On the far side of a 1:80 model brake van, this outer skin shows the wooden posts and the guard's door over a boarded skin of 59.4 x 25.8 mm, whose outline it shares. Seen from outside the guard's end is on the right; measure from mid-length and the lower edge. An open sill frame lies over the lowest 4.0 mm. A goods door 16 mm wide is glued on at mid-length from 4.0 to 24.4 mm up, and its upper rail from 24.4 to 25.6 mm, between 8 mm right and 24.2 mm left. Behind lies a sash with panes 3.9 mm wide and 7.75 mm high in all, centred 25.2 mm right and 17.8 mm up. Handrail wires of 0.4 mm enter 21.4 and 29.0 mm right, 9.8 and 16.0 mm up, and a 0.5 mm step passes through the lower edge, its underside flush with it, from 21.3 to 27.8 mm right. A label holder of 2.4 x 2.6 mm sits on the boards 26.8 mm left, 9.0 mm up. Yearly need: 150.

Posts that stand proud of boards are easiest as a cut layer, so this is 0.5 mm card, laser-engraved and then cut. Five bays, 5.5 to 6.4 mm wide and 20.9 mm high, open onto the boards, with posts of 1.1 mm between neighbouring bays. The label holder fits within the leftmost bay.

Behind the goods door the card stays solid over 16.6 mm. That gives the door a full glue face and shows 0.3 mm beyond each edge. The lowest 4.0 mm is solid for the sill, and a 0.9 mm strip along the top ties the posts and seats the upper rail.

The guard's door is engraved into the solid right-hand part with grooves 0.3 mm wide and 0.125 mm deep: its edge, head, boarded panel and bolts. This saves a separate small piece. Its 5.1 x 8.9 mm window leaves about 0.6 mm of sash in view all round. Wire holes are 0.6 mm, and the lower edge is notched for the step.

CAD program (CadQuery, mm):

```python
"""Far framing, engraved face up. Y is the height over the table on which the van stands, so the lower edge lies at Y = 10.8.
Drawn with the guard's door at -X, then mirrored, which brings it to +X, the right."""

import cadquery as cq

THIN = 0.3
SKIN = 0.5
GROOVE_W, BOLT_D = 0.3, 0.4  # the laser's engraved line comes out twice as wide as its 0.15 kerf
WIRE_HOLE = 0.6
LENGTH = 60
BOTTOM = 10.8
EAVE = 36.6
END_X = LENGTH / 2 - THIN
SILL_TOP = 14.8
BAY_TOP = 35.7
SILL_X = 29.2
SILL_LEG = 1.4
GUARD_POST, DOOR_POST, MID_POST, OUTER_POST, CORNER_POST, POST_W = -20.8, 8.3, 14.2, 21.2, 28.7, 1.1
GUARD_X, GUARD_W, GUARD_TOP, GUARD_HEAD, GUARD_PANEL, GUARD_PLANK_Z = -25.2, 6.7, 35.9, 35, 23.6, 16.6
GUARD_BOLTS, STRAP_Z = ((-21.3, 35.2), (-21.3, 36.2), (-27.2, 36.3), (-25.7, 36.3)), 34.6
WINDOW_Z, WINDOW_W, WINDOW_H = 28.6, 5.1, 8.9
PANE_W = 3.9
HANDRAIL_X, HANDRAIL_Z, HANDRAIL_SPAN = [GUARD_X + s * 3.8 for s in (-1, 1)], 23.7, 6.2
STEP_X = (SILL_LEG - SILL_X, -21.3)
DOOR_PITCH = 1.66
GROOVE_DEPTH = min(SKIN / 4, 0.3)


def span(x0, x1, y0, y1, z0=0, z1=SKIN):
    """A block between its limits."""
    return (
        cq.Workplane("XY", origin=((x0 + x1) / 2, (y0 + y1) / 2, z0))
        .rect(abs(x1 - x0), abs(y1 - y0))
        .extrude(z1 - z0)
    )


def groove(x0, x1, y0, y1):
    """A block sunk into the upper face."""
    return span(x0, x1, y0, y1, SKIN - GROOVE_DEPTH, SKIN)


def run(x0, x1, y):
    """An engraved level line."""
    return groove(x0, x1, y - GROOVE_W / 2, y + GROOVE_W / 2)


def portal(width, top):
    """An engraved door edge: two uprights from the sill and the head between them."""
    outer, inner = (width + GROOVE_W) / 2, (width - GROOVE_W) / 2
    return groove(GUARD_X - outer, GUARD_X + outer, SILL_TOP, top + GROOVE_W / 2).cut(
        groove(GUARD_X - inner, GUARD_X + inner, SILL_TOP, top - GROOVE_W / 2)
    )


def side_blank():
    """The outline that planks and framing share, notched for the step and pierced for the handrails."""
    wire_holes = (
        cq.Workplane("XY")
        .pushPoints([(x, HANDRAIL_Z + s * HANDRAIL_SPAN / 2) for x in HANDRAIL_X for s in (-1, 1)])
        .circle(WIRE_HOLE / 2)
        .extrude(SKIN)
    )
    return (
        span(-END_X, END_X, BOTTOM, EAVE)
        .cut(span(*STEP_X, BOTTOM, BOTTOM + SKIN))
        .cut(wire_holes)
    )


def side_framing_lines():
    """The guard's door: its edge, head rail, boarded panel and bolts, and the joints of the frame above it."""
    left, right = GUARD_X - GUARD_W / 2, GUARD_X + GUARD_W / 2
    lines = (
        portal(GUARD_W, GUARD_TOP)
        .union(portal(WINDOW_W, GUARD_PANEL))
        .union(portal(PANE_W, GUARD_PANEL - (WINDOW_W - PANE_W) / 2))
        .union(run(left, right, GUARD_HEAD))
        .union(run(-END_X, left, GUARD_TOP))
        .union(run(right, GUARD_POST, STRAP_Z))
    )
    for i in range(4):
        lines = lines.union(run(GUARD_X - PANE_W / 2, GUARD_X + PANE_W / 2, GUARD_PLANK_Z + i * DOOR_PITCH))
    bolts = (
        cq.Workplane("XY", origin=(0, 0, SKIN - GROOVE_DEPTH))
        .pushPoints(GUARD_BOLTS)
        .circle(BOLT_D / 2)
        .extrude(GROOVE_DEPTH)
    )
    return lines.union(bolts)


def make_side_framing():
    framing = side_blank().cut(
        span(GUARD_X - WINDOW_W / 2, GUARD_X + WINDOW_W / 2, WINDOW_Z - WINDOW_H / 2, WINDOW_Z + WINDOW_H / 2)
    )
    for bay in ((GUARD_POST, -MID_POST - POST_W), (-MID_POST, -DOOR_POST), (DOOR_POST, MID_POST),
                (MID_POST + POST_W, OUTER_POST), (OUTER_POST + POST_W, CORNER_POST)):
        framing = framing.cut(span(*bay, SILL_TOP, BAY_TOP))
    return framing.cut(side_framing_lines())


side_framing = make_side_framing()

result = side_framing.mirror("YZ")
```
